Each side of a drone's tail carries a detachable horizontal surface; this is its fixed part, 800 a year for both sides. At the root it meets a nylon rib, the front 130 mm of a symmetric section 184 long and 17 thick. Taking the root plane and the elevator's hinge line as datum, the hinge line runs 136 behind the root's leading edge. A loose 6 mm carbon joiner enters 63 ahead of it and reaches 132 outboard. The elevator is 197 long, turns 20° each way, and hangs on two pinned hinges with 3 mm shanks at 68 and 156 outboard. At its root, a nylon piece turning with the elevator has a hub of 5.4 mm radius. With its elevator the surface needs at least 3.8 dm² and bears 8 N of lift at 20 m/s.

A symmetric section needs no left or right, so one mould makes all 800: turned over, the piece fits the other side. I mould it in bead foam, which carries 8 N easily once a tube takes the bending.

That tube is a carbon sleeve, 8 mm outside, moulded 132 deep into the foam. The joiner slides in it without wearing the beads.

The surface reaches 259 mm out from the root and has 4.2 dm² with its elevator. It thins from 17 to 13 mm before a rounded tip. Outboard of the elevator the tip keeps its full chord, which shields the elevator's end.

At the hinge line the foam is cut back 13° above and below. With the same bevel on the elevator that gives 26° for the 20° of travel, across a 1.6 gap. Notches clear the two hinge knuckles, and 3.1 holes take their shanks in glue. A step at the root clears the turning hub.

The model, in build123d:

```python
"""Tailplane. x runs outboard, y forward; the root plane lies at x = 63, the hinge line at y = -853, z = 0."""

import math
from functools import cache
from itertools import accumulate
from build123d import *

EDGE = 3.2  # thinnest trailing edge that the beads fill
PLAY = 0.1  # of glued seats and sliding fits
CUT = Mode.SUBTRACT
TAIL_FOIL = [(1, 0), (0.85, 0.31), (0.7, 0.58), (0.5, 0.86), (0.3, 1), (0.2, 0.98), (0.1, 0.85), (0.04, 0.63), (0.01, 0.36)]
TAIL_LE = -717
TAIL_TE = -901
TAIL_THICK = 16
SEAT_X = 44
TAILPLANE_X = 63
TAILPLANE = [(TAILPLANE_X, TAIL_LE, TAIL_TE, TAIL_THICK), (180, -734, -900, 14), (280, -749, -899, 12), (302, -756, -898, 11), (314, -767, -898, 9), (320, -785, -897, 6), (322, -812, -897, 4)]
SLEEVE_WALL = 1
TAIL_SPAR_Y = -790
TAIL_SPAR_D = 6
TAIL_SLEEVE = (55, 195.5)
GAP, BEVEL = 1.6, 13  # at the hinge line
ELEVATOR_Y = -853
ELEVATOR_END = 261
ELEVATOR_HINGES = (131, 219)
CUFF_R = 5.4
HINGE_FRONT = ELEVATOR_Y + CUFF_R + 0.8  # front of the step at the root
HINGE_D, HINGE_LONG, KNUCKLE_D, KNUCKLE_WIDE = 3, 14, 4.6, 5


def block(x0, x1, y0, y1, z0, z1):
    return Solid.make_box(abs(x1 - x0), abs(y1 - y0), abs(z1 - z0), Plane((min(x0, x1), min(y0, y1), min(z0, z1))))


def rod(d, start, end):
    way = Vector(end) - Vector(start)
    return Solid.make_cylinder(d / 2, way.length, Plane(start, z_dir=way))


def drilled(d, start, end):
    """A blind hole, with the drill's point beyond its end."""
    return rod(d, start, end).fuse(Solid.make_cone(d / 2, 0, 0.3 * d, Plane(end, z_dir=Vector(end) - Vector(start))))


def prism(points, way):
    return Solid.extrude(Face(Wire.make_polygon(points)), way)


def even(rows, count):
    """Rows at even steps, on curves through the given ones that never overshoot them."""
    steps = [math.hypot(b[0] - a[0], max(abs(v - u) for u, v in zip(a[1:4], b[1:4]))) for a, b in zip(rows, rows[1:])]
    rates = [[(v - u) / h for u, v in zip(a, b)] for a, b, h in zip(rows, rows[1:], steps)]
    slopes = [rates[0], *([2 * p * q / (p + q) if p * q > 0 else 0 for p, q in zip(a, b)] for a, b in zip(rates, rates[1:])), rates[-1]]
    out = []
    for i in range(count):
        s, k = i * sum(steps) / (count - 1), 0
        while k < len(steps) - 1 and s > steps[k]:
            s, k = s - steps[k], k + 1
        t, h = s / steps[k], steps[k]
        out.append([round((1 + 2 * t) * (1 - t) ** 2 * a + t * (1 - t) ** 2 * h * p + t * t * (3 - 2 * t) * b + t * t * (t - 1) * h * q, 6)
                    for a, b, p, q in zip(rows[k], rows[k + 1], slopes[k], slopes[k + 1])])
    return out


def foil_curve(points, table):
    """A spline through a section's points; sections of one table share their parameters."""
    return Edge.make_spline(points, parameters=[0, *accumulate(math.hypot(b[0] - a[0], 0.15 * (b[1] - a[1])) for a, b in zip(table, table[1:]))])


def inward(points, inset):
    """An anticlockwise outline's points, moved in."""
    out = []
    for k, p in enumerate(points):
        way = ((p - points[max(k - 1, 0)]).normalized() if k else Vector()) + ((points[k + 1] - p).normalized() if k + 1 < len(points) else Vector())
        out.append(p + Vector(-way.Y, way.X).normalized() * inset)
    return out


def tail_foil(le=TAIL_LE, te=TAIL_TE, thick=TAIL_THICK, inset=0, short=0):
    """A symmetric section on Plane.XY, about y = 0, its nose toward +x."""
    top = [Vector(le + (te - le) * s, (thick * h + EDGE * s) / 2) for s, h in TAIL_FOIL]
    top[0] += (top[1] - top[0]) * (short / (top[1].X - top[0].X))
    points = inward([*(Vector(p.X, -p.Y) for p in top), Vector(le, 0), *top[::-1]], inset)
    table = [*((s, -h / 2) for s, h in TAIL_FOIL), (0, 0), *((s, h / 2) for s, h in TAIL_FOIL[::-1])]
    return Wire([foil_curve(points, table), Edge.make_line(points[-1], points[0])])


@cache
def tailplane_skin():
    return Solid.make_loft([Plane.YZ.offset(x) * tail_foil(*row) for x, *row in even(TAILPLANE, 22)])


def hinge_gap(toward_y, land, reach=120):
    """All that lies behind one lip of a hinge's gap, along x: toward_y 1 is the fixed surface's lip, -1 the moving one's. land: z from which to which the lip is square."""
    lip, slant = toward_y * GAP / 2, toward_y * 20 * math.tan(math.radians(BEVEL))
    section = [(lip + slant, land[0] - 20), (lip, land[0]), (lip, land[1]), (lip + slant, land[1] + 20), (-reach, land[1] + 20), (-reach, land[0] - 20)]
    return prism([(-500, y, z) for y, z in section], (1000, 0, 0))


def knuckle_notch():
    return block(-KNUCKLE_WIDE / 2 - 0.2, KNUCKLE_WIDE / 2 + 0.2, -KNUCKLE_D + 0.3, KNUCKLE_D - 0.3, -20, 20)


def hinge_hole(place, toward_y):
    return place * drilled(HINGE_D + PLAY, (0, 0, 0), (0, toward_y * (HINGE_LONG + 0.5), 0))


def elevator_zone(lip):
    zone = Pos(Y=ELEVATOR_Y) * hinge_gap(lip, (-EDGE / 2, EDGE / 2))
    return zone.cut(block(ELEVATOR_END - (lip < 0), 600, -700, -1000, -50, 50))


moulded = False

with BuildPart() as tailplane:
    add(tailplane_skin())
    add([elevator_zone(1), *(Pos(x, ELEVATOR_Y) * knuckle_notch() for x in ELEVATOR_HINGES)], mode=CUT)
    add(block(SEAT_X, TAILPLANE_X + 0.6, ELEVATOR_Y - 5, HINGE_FRONT, -20, 20), mode=CUT)  # clear of the elevator's turning hub
    if not moulded:
        add(rod(TAIL_SPAR_D + 2 * SLEEVE_WALL, (SEAT_X, TAIL_SPAR_Y, 0), (TAIL_SLEEVE[1], TAIL_SPAR_Y, 0)), mode=CUT)
        add([hinge_hole(Pos(x, ELEVATOR_Y), 1) for x in ELEVATOR_HINGES], mode=CUT)

result = tailplane.part
```
